The last axis of a welding robot is a hollow spindle. It carries the torch, and the torch cable runs through it.

Distances are from the tool face, inward.

- Tool: a plate 80 mm across, with six M4 screws and a 4 mm dowel on a 64 mm circle; 6 kg in all, centred up to 250 mm out.
- Shaft seal 70 × 85 × 8 mm, from 12 to 20 mm.
- Two thin bearings 65 × 85 × 10 mm, from 28 and from 54 mm.
- A bevel gear sits on the spindle's end at 67 mm, is centred on 65 mm and brings up to 32 N m. A shim ring of 65 × 71 mm, about 0.5 mm thick, lies between it and the second bearing; it is picked in steps of 0.02 mm to preload the pair.
- Clear passage of 50 mm for a 20 mm cable that sways.
- A 7 mm gauge pin must find the axis's zero.
- Spatter and heat from the arc.
- 100 a year.

A 50 mm passage inside 65 mm bearings leaves a wall of 7.5 mm, which has to hold threads as well. Steel does that; 42CrMo4 also hardens where the seal rubs.

The outside steps down from the tool face: a flange of 80 × 11 mm, the seal's land of 70 mm up to 28 mm, then 65 mm to the end. The step at 28 mm is the first bearing's shoulder. The bevel gear presses on the second through the shim and so closes the pair.

Six M3 screws on a 58 mm circle hold the gear, with at least 2 mm of wall on either side of each thread. At about 4 kN each they carry 6 × 4,000 × 0.12 × 0.029 = 84 N m by friction, against 32.

The tool's M4 threads are 7.5 mm deep and stay inside the flange. The face also has a recess of 56 × 3 mm. A 7 mm hole in the rim takes the gauge pin.

All diameters are turned; bearing seat and seal land are ground together.

CAD program (build123d, mm):

```python
"""Tool flange."""

from build123d import *

X, Y, Z = Vector(1, 0, 0), Vector(0, 1, 0), Vector(0, 0, 1)
CUT = Mode.SUBTRACT
PITCH = {3: 0.5, 4: 0.7, 5: 0.8, 6: 1, 8: 1.25, 10: 1.5, 12: 1.75, 16: 2, 20: 2.5}  # ISO 261, coarse
LEAD_IN = 0.5
ZERO_D = 7  # reamed on both sides of each joint; a gauge's pins enter both only at the axis's zero, where the encoder is set


def facing(way, *points):
    """Places whose z axis points out of the work along way."""
    return [Location(Plane(origin=point, z_dir=way)) for point in points]


def around(count, circle, plane=Plane.XY, start=0):
    """Places on a bolt circle."""
    return [Location(plane) * Rot(0, 0, start + 360 * k / count) * Pos(circle / 2, 0) for k in range(count)]


def face_at(way, origin):
    """A plane through origin that looks along way; its x is the product's x, or else its y."""
    return Plane(origin=origin, x_dir=Y if abs(way.X) else X, z_dir=way)


def drilled(places, d, depth):
    with Locations(*places):
        Cylinder(d / 2, depth, align=(Align.CENTER, Align.CENTER, Align.MAX), mode=CUT)


def tapped(places, m, depth):
    """Blind threads; the core hole goes three pitches deeper."""
    drilled(places, m, depth)
    drilled(places, round(m - PITCH[m] + 0.01, 1), depth + 3 * PITCH[m])


def outline(*corners):
    """A sketch through corners (x, y), or (x, y, radius) where they are rounded."""
    twice_area = sum(a[0] * b[1] - a[1] * b[0] for a, b in zip(corners, corners[1:] + corners[:1]))
    with BuildSketch(mode=Mode.PRIVATE) as sketch:
        Polygon(*[c[:2] for c in (corners if twice_area > 0 else corners[::-1])], align=None)
        for x, y, *radius in corners:
            if radius:
                fillet(sketch.vertices().sort_by_distance((x, y, 0))[0], radius[0])
    return sketch.sketch


def contour(outside, inside=((0, 0),), edge=LEAD_IN):
    """The half section (radius, z) of a turned piece, with lead-ins on its edges.
    outside: (diameter, up to z) from z = 0; inside: the same for the bore, whose last step runs to the end. A press seat ends in a taper."""
    length = outside[-1][1]
    steps = lambda pairs: [(d / 2, z) for (d, top), (below, low) in zip(pairs, [(-1, 0), *pairs]) for z in (low + 2 * (abs(d - below) < 0.2), top)]
    sharp = [Vector(p) for p in steps(outside) + steps([*inside[:-1], (inside[-1][0], length)])[::-1]]
    points = []
    for before, corner, after in zip(sharp[-1:] + sharp, sharp, sharp[1:] + sharp[:1]):
        if corner.X > 0 and (corner - before).normalized().cross((after - corner).normalized()).Z > 0.9:
            points += [corner + (other - corner).normalized() * edge for other in (before, after)]
        else:
            points.append(corner)
    return [(round(p.X, 3), round(p.Y, 3)) for p in points]


def turned(points, plane=Plane.XY, mode=Mode.ADD):
    """Revolves a half section about the plane's normal."""
    revolve(Plane(plane.origin, plane.x_dir, -plane.y_dir) * outline(*points), Axis(plane.origin, plane.z_dir), mode=mode)


WRIST = 100
UNDER = face_at(-Z, (0, 0, 0))
WRIST_BORE = 50
J6_BEARING = (65, 85, 10)
J6_SEAL = (70, 85, 8)
J6_BEARING_Z = (-72, -46)
J6_WHEEL_Z = J6_BEARING_Z[1] + J6_BEARING[2]
J6_SPIGOT = 3
J6_CIRCLE = 58
TOOL_D, TOOL_T, TOOL_CIRCLE = 80, 11, 64
J6_SPINDLE_L = J6_WHEEL_Z + J6_SPIGOT + WRIST
TOOL_THREADS = around(6, TOOL_CIRCLE, UNDER, 30)
TOOL_DOWEL = around(1, TOOL_CIRCLE, UNDER, 180)
TOOL_PILOT = 56
J6_SPINDLE = contour([(TOOL_D, TOOL_T), (J6_SEAL[0], J6_BEARING_Z[0] + WRIST), (J6_BEARING[0], J6_SPINDLE_L)], [(TOOL_PILOT, 3), (WRIST_BORE, 0)])

with BuildPart() as spindle:
    turned(J6_SPINDLE)
    tapped(around(6, J6_CIRCLE, Plane.XY.offset(J6_SPINDLE_L)), 3, 9)
    tapped(TOOL_THREADS, 4, 7.5)
    drilled(TOOL_DOWEL, 4, 6)
    drilled(facing(X, (TOOL_D / 2, 0, TOOL_T / 2)), ZERO_D, 6)

result = spindle.part
```
